This piece closes the front of a drive tray and carries its lever, latch and button. Datum: middle of its rear face; x right, y rearward, z up, in mm.

- Behind: 0.1 foil and 1.2 steel plate, with holes for 2.5 × 10 screws at x −42 and 45.5, z ±3.3, and 2.1 locating holes at (−46.5, 0) and (37, 7.5), the second slotted. Air windows 20.8 × 21.6 at x −22.9, −0.5, 21.9. The foil, an EMI shield, folds forward 10.4 over top and bottom, 25.7 apart, and 2.4 at the sides, 103.8 apart. Each side has a 4.6 wide spring contact that runs on to y −10, at z −5.7 right and z 0 left.
- Lever: 3 mm upright pin, knurled at its upper end, at x −46.5, y −18.5, taking 740 N. Hubs at z ±6.45 to ±10.65. Open, its tails push 660 N rightward at x −35.8, and its claws, level with the hubs, swing back to y −8.7 at the left wall. Its spring coils round the pin, 4.9 across and within z ±3.7, and rests one leg on this piece.
- Latch: 2 mm upright pin, knurled at its lower end, at x 35.4, y −13; hub 8.8 high; 100 N.
- Button: slides 2.3 at x 45.65, on a 4 mm spring at x 47.5. Its guides and barbed tongues run back through this piece within z ±10.65; the barbs reach z ±11.3 and catch at y −10.4.

Flame class V-0; 200,000 yearly.

Pins, stops and slides all have to line up, so one moulding holds them. PBT-GF30 V0 is stiff and steady in size. Most walls are 1.3 to 2 mm thick with 0.5° draft, and slides form the pin holes.

The hinge load settles the left end. Each lever hub runs between an outer and an inner lug, so the pin is held on both sides. The hole stops at a step, which sets the pin's height. The tails' 660 N goes into a 2.4 mm wall, tied by two 1.2 mm ribs to the screw bosses. Its corners are the most stressed place and need a test.

At the right, two shelves carry the latch pin above and below its hub, and an opening in the divider lets the latch reach the button. A post centres the button's spring.

Two 2 mm pegs locate foil and plate, and four bosses take the screws 8.7 mm deep. The air windows stay open, apart from a thin rib across each that keeps fingers off the foil.

CAD program (CadQuery, mm):

```python
"""Bezel."""

from math import radians, sqrt, tan
import cadquery as cq

HEIGHT = 26.6
SHEET = 1.2
SCREWS = [(x, z) for x in (-42, 45.5) for z in (3.3, -3.3)]  # x, z
SCREW_D = 2.5
PILOT_D = 2.1
BOSS_D = 5.4
PEGS = [(-46.5, 0), (37, 7.5)]
PEG_D = 2
AIR = 4.9
AIR_WEB = 0.4
AIR_RIB = 1.2
WINDOWS = [-22.9 + n * 22.4 for n in range(3)]
WINDOW_W = 4 * AIR + 3 * AIR_WEB
DRAFT, SHUT_DRAFT, CORNER_R = 0.5, 3, 0.5
HALF_W, HALF_H = 52, 12.8
WEB_Y, WEB, WALL = -10.4, 1.6, 1.7  # the web's front is the parting
BROW_Y, BLOCK_Y, NOSE_Y = -13.5, -22.1, -25.8  # front edges: behind the lever, behind the button, between the two
MITRE_X, DIVIDER = 26.3, (38.1, 39.4)
ROOM_W, ROOM_H, REAR_H = HALF_W - WALL, 10.9, 11.1  # half width and half heights inside
PIVOT = (-46.5, -18.5)
LUG_R = 5.5
PIN_D = 3
PRESS = 0.02
PIN_FLOOR = -12.1
PIN_VENT = 2
PIN_NOTCH = (1.4, 3.4, 0.6)  # width, reach and depth of the notch behind the pin
INNER_LUG, SADDLE_W, SADDLE_T = (3.9, 6.1), 7.4, 1.4  # heights of the inner lugs; the rib that the lever spring lies in
RECESS, SIDE_L, SIDE_FINGER_W = 0.25, 2.4, 4.6
SIDE_FINGERS = [(1, -5.7), (-1, 0)]  # side and height
LATCH_AT = (35.4, -13)
LATCH_PIN_D = 2
LATCH_PIN_TOP = 6.4
PASSAGE = (37.6, 40.4, 3.25, -23.3)  # the latch's way through the divider: x, x, half height, front
STOP_X, CLAW_ROOM = -35.8, 2.3  # the wall that stops the lever's tails; depth of the notches for the open claws
STOP_RIB = 1.2  # two ribs in line with the inner lugs tie that wall to the left screw bosses
SHELF_X, SHELF_Y, SHELF_Z = 32.6, -16.2, (4.6, 7)
SPRING_X, POST_D, POST_L = 47.5, 2.6, 3
RUN = 0.2  # play round the lever spring's coil
BUTTON_X = 45.65
STEM_T = 1.5
STEM_X = (-3.6, -1.9)
STEM_PLAY = 0.25
GUIDE_H = ROOM_H - STEM_PLAY
GUIDE_RIB = 6.2
TONGUE_X = -0.3
BARB_H = 11.3
FOIL = 0.1
SLIT = 0.4
WIRE = 0.7
COIL_R = 2.1


def pad(x0, x1, z0, z1, y0, y1, draft=DRAFT):
    """A block or cut that narrows from y0 to y1."""
    wide, high, inset = x1 - x0, z1 - z0, abs(y1 - y0) * tan(radians(draft))
    return (
        cq.Workplane()
        .wedge(wide, abs(y1 - y0), high, inset, inset, wide - inset, high - inset)
        .rotate((0, 0, 0), (0, 0, 1), 180 if y1 < y0 else 0)
        .translate(((x0 + x1) / 2, (y0 + y1) / 2, (z0 + z1) / 2))
    )


def pocket(x0, x1, z0, z1, y0, y1, floor=True):
    """A pocket from its mouth at y0, with rounded corners; without a floor it runs through."""
    return (
        pad(x0, x1, z0, z1, y0, y1)
        .edges()
        .filter(lambda e: abs(e.Center().y - y0) > 0.1 and (floor or abs(e.Center().y - y1) > 0.1))
        .fillet(CORNER_R)
    )


def post(x, z, d, y0, y1, draft=DRAFT):
    """A round post or hole that narrows from y0 to y1."""
    length = abs(y1 - y0)
    cone = cq.Solid.makeCone(
        d / 2, d / 2 - length * tan(radians(draft)), length, cq.Vector(x, y0, z), cq.Vector(0, y1 - y0, 0)
    )
    return cq.Workplane(obj=cone)


def latch_passage():
    """The latch's way through the divider, which widens to the rear."""
    x0, x1, half, front = PASSAGE
    reach = WEB_Y + WEB
    grow = (reach - front) * tan(radians(SHUT_DRAFT))
    return pad(x0 - grow, x1 + grow, -half - grow, half + grow, reach, front, SHUT_DRAFT)


def pin_notch():
    """The notch in the upper lug behind the hinge pin."""
    wide, reach, deep = PIN_NOTCH
    return (
        cq.Workplane(origin=(PIVOT[0], PIVOT[1] + (reach - wide / 2) / 2, HALF_H - deep))
        .slot2D(reach + wide / 2, wide, 90)
        .extrude(1)
    )


def claw_notch(way):
    """The notch in the left wall that the upper or lower claw swings into."""
    z0, z1 = sorted((way * (INNER_LUG[1] + 0.1), way * (REAR_H - 0.2)))
    return pad(-HALF_W - 1, 1 - ROOM_W, z0, z1, WEB_Y, WEB_Y + CLAW_ROOM, 0)


left, right = WINDOWS[0] - WINDOW_W / 2 - 0.1, WINDOWS[-1] + WINDOW_W / 2 + 0.1

# shell in front of the web, with the rooms of lever and button
bezel = (
    pad(-HALF_W, HALF_W, -HALF_H, HALF_H, WEB_Y, NOSE_Y)
    .cut(pad(-HALF_W - 5, DIVIDER[0], -ROOM_H, ROOM_H, NOSE_Y, WEB_Y))
    .cut(pad(DIVIDER[1], ROOM_W, -ROOM_H, ROOM_H, NOSE_Y, WEB_Y))
    .cut(pad(DIVIDER[1], HALF_W + 5, -HEIGHT, HEIGHT, NOSE_Y, BLOCK_Y))
)
# two inner lugs, so that the pin is borne on both sides of each hub
for way in (1, -1):
    bezel = bezel.union(pad(-HALF_W, left, *sorted(way * z for z in INNER_LUG), WEB_Y, NOSE_Y))
lug = (PIVOT[0] + LUG_R / sqrt(2), PIVOT[1] - LUG_R / sqrt(2))
outline = (
    cq.Workplane()
    .moveTo(-HALF_W - 1, 0)
    .lineTo(-HALF_W - 1, PIVOT[1])
    .lineTo(PIVOT[0] - LUG_R, PIVOT[1])
    .threePointArc((PIVOT[0], PIVOT[1] - LUG_R), lug)
    .lineTo(lug[0] + BROW_Y - lug[1], BROW_Y)
    .lineTo(MITRE_X, BROW_Y)
    .lineTo(MITRE_X + BROW_Y - NOSE_Y + 1, NOSE_Y - 1)
    .lineTo(HALF_W + 1, NOSE_Y - 1)
    .lineTo(HALF_W + 1, 0)
    .close()
    .extrude(HEIGHT, both=True)
)
bezel = bezel.intersect(outline)

# skirt under the shield, with the recesses of its side contacts
bezel = bezel.union(pad(-HALF_W, HALF_W, -HALF_H, HALF_H, WEB_Y, 0))
for way, z in SIDE_FINGERS:
    recess = sorted((way * (HALF_W - RECESS), way * (HALF_W + 1)))
    bezel = bezel.cut(pad(*recess, -HEIGHT, HEIGHT, 0, -SIDE_L - 0.2))
    bezel = bezel.cut(pad(*recess, z - SIDE_FINGER_W / 2 - SLIT, z + SIDE_FINGER_W / 2 + SLIT, 0, WEB_Y))
bezel = bezel.faces(">Y").edges().chamfer(0.4)

# two chambers behind the web
bezel = bezel.cut(pocket(-ROOM_W, STOP_X, STOP_RIB - INNER_LUG[1], INNER_LUG[1] - STOP_RIB, 0, WEB_Y + WEB))
bezel = bezel.cut(pocket(right + WALL, ROOM_W, -ROOM_H, ROOM_H, 0, WEB_Y + WEB))

# ways through the web: x, x, z, z; a rib across the air windows keeps fingers off the shield
rib = [BUTTON_X + STEM_X[0] - STEM_PLAY, BUTTON_X + STEM_X[1] + STEM_PLAY]
ways = [
    *[(x - WINDOW_W / 2 - 0.1, x + WINDOW_W / 2 + 0.1, AIR_RIB / 2 - 0.1, REAR_H) for x in WINDOWS],
    (-ROOM_W, STOP_X, INNER_LUG[1], REAR_H),  # the lever's tail
    (DIVIDER[1], ROOM_W, GUIDE_H - STEM_T - 1, ROOM_H),  # the button's guide and tongue
    (*rib, GUIDE_RIB - 0.4, GUIDE_H - 1),  # the guide's rib
    (BUTTON_X + TONGUE_X, ROOM_W, GUIDE_H - 1, BARB_H + 0.35),  # the barb, which catches on its front end
]
for way in (1, -1):
    for x0, x1, *heights in ways:
        bezel = bezel.cut(pocket(x0, x1, *sorted(way * z for z in heights), 0, WEB_Y, floor=False))
    bezel = bezel.cut(claw_notch(way))

# screw bosses, the left ones on the stop's ribs and the right ones tied to the wall, and pegs
for x, z in SCREWS:
    bezel = bezel.union(post(x, z, BOSS_D, WEB_Y + WEB, 0))
    if x > 0:
        bezel = bezel.union(pad(x, ROOM_W + 0.3, z - 0.55, z + 0.55, WEB_Y + WEB, -1))
    bezel = bezel.cut(post(x, z, PILOT_D, 0, WEB_Y + WEB / 2))
    bezel = bezel.cut(post(x, z, SCREW_D + 0.2, 0, -0.8, 30))
for x, z in PEGS:
    bezel = (
        bezel.union(post(x, z, PEG_D + 1, WEB_Y + WEB, 0))
        .union(post(x, z, PEG_D, 0, FOIL + SHEET, 0.1))
        .union(post(x, z, PEG_D - 0.1, FOIL + SHEET, FOIL + SHEET + 0.5, 30))
    )

# shelves for the latch, whose hub seats in the corner of web and divider
for way in (1, -1):
    bezel = bezel.union(pad(SHELF_X, DIVIDER[0] + 0.5, *sorted(way * z for z in SHELF_Z), WEB_Y, SHELF_Y))
bezel = bezel.cut(latch_passage())

# post for the button spring and saddle for the lever spring
bezel = bezel.union(post(SPRING_X, 0, POST_D, WEB_Y, WEB_Y - POST_L, 3))
bezel = bezel.union(
    pad(PIVOT[0] - SADDLE_W / 2, PIVOT[0] + SADDLE_W / 2, -SADDLE_T / 2, SADDLE_T / 2, WEB_Y, PIVOT[1] + 0.5)
)
bezel = bezel.cut(cq.Workplane(origin=(*PIVOT, 0)).circle(COIL_R + WIRE / 2 + RUN).extrude(SADDLE_T, both=True))

# pin holes, each with a floor; the latch's enters from below
pin_floor = cq.Workplane(origin=(*PIVOT, PIN_FLOOR))
bezel = (
    bezel.cut(pin_floor.circle((PIN_D - PRESS) / 2).extrude(HEIGHT))
    .cut(pin_floor.circle(PIN_VENT / 2).extrude(HEIGHT / 2, both=True))
    .cut(pin_notch())
    .cut(cq.Workplane(origin=(*LATCH_AT, LATCH_PIN_TOP)).circle((LATCH_PIN_D - PRESS) / 2).extrude(-HEIGHT))
)

result = bezel
```
